Design the fixed inner length of a drone's arm. It carries a folding outer arm whose rotor lifts up to 140 N, 815 mm from the body's centre.

Distances are from that centre, along the arm:
- Two clamp saddles, 12 mm wide and bored 40 mm, grip it at 82 and 138 mm. Their slit stays open, so this part takes the bolts' squeeze.
- At 82 mm a 4.8 mm peg reaches 1.5 mm inside the 40 mm circle from above and another from below. The arm must still roll about 2.5° either way, to level its motor.
- A hinge fitting is glued on the outer end: its bore narrows from 41 mm at its mouth, at 350 mm, to 40.1 mm at its stop, at 398 mm. A level 5 mm cross pin passes at 370 mm.
- Plugs and bending leads need the first 65 mm from the centre. Two 4 mm leads and one of 2.5 mm run inside.

It is hosed down daily. We use four per machine, 8,000 a year.

The arm is a cantilever with leads inside, so round tube suits it: 40 mm outside, 1.5 mm wall, 6061-T6. At the outer saddle's edge the moment is 140 N x 0.671 m = 94 N m. On a section modulus of 1,683 mm³ that makes 56 MPa, against a yield of about 276 MPa. The rest of the wall's strength is there for the clamp, which squeezes the tube directly.

It is sawn to 326 mm, from 72 mm out to the hinge fitting's stop, then drilled in a jig, deburred inside and out so that no edge cuts the leads, and anodised.

There are only two cross holes. The vertical one, 10 mm from the inner end, is 6.5 mm for a 4.8 mm peg. That play gives about 2.5° of roll each way, and the hole sits at the inner saddle, where the tube is hardly bent. The other, 298 mm along, is 5.3 mm for the pin. It runs level, so it lies at mid-height, where lift causes least stress.

The part in CadQuery (millimetres):

```python
"""Arm stub. Origin: the middle of its inner end, 72 mm from the body's centre; x runs outward, z up."""

import cadquery as cq

FOLD_R = 402
POST_HOLE = 5.3
SEAT_STATIONS = (82, 138)  # of the two saddles, along each arm
STUB_PEG_HOLE = 6.5
TUBE_D = 40  # outside; anodised aluminium
STUB_WALL = 1.5
STUB_START = 72
KNUCKLE_LIP = 4
ROOT_BOLT_X = -32
STUB_LONG = FOLD_R - KNUCKLE_LIP - STUB_START


def tube(d, wall, length):
    """Stock tube along x, from the origin."""
    return cq.Workplane("YZ").circle(d / 2).circle(d / 2 - wall).extrude(length)


peg_hole = (
    cq.Workplane("XY")
    .center(SEAT_STATIONS[0] - STUB_START, 0)
    .circle(STUB_PEG_HOLE / 2)
    .extrude(TUBE_D, both=True)
)
post_hole = (
    cq.Workplane("XZ")
    .center(FOLD_R + ROOT_BOLT_X - STUB_START, 0)
    .circle(POST_HOLE / 2)
    .extrude(TUBE_D, both=True)
)

stub = tube(TUBE_D, STUB_WALL, STUB_LONG).cut(peg_hole).cut(post_hole)

result = stub
```
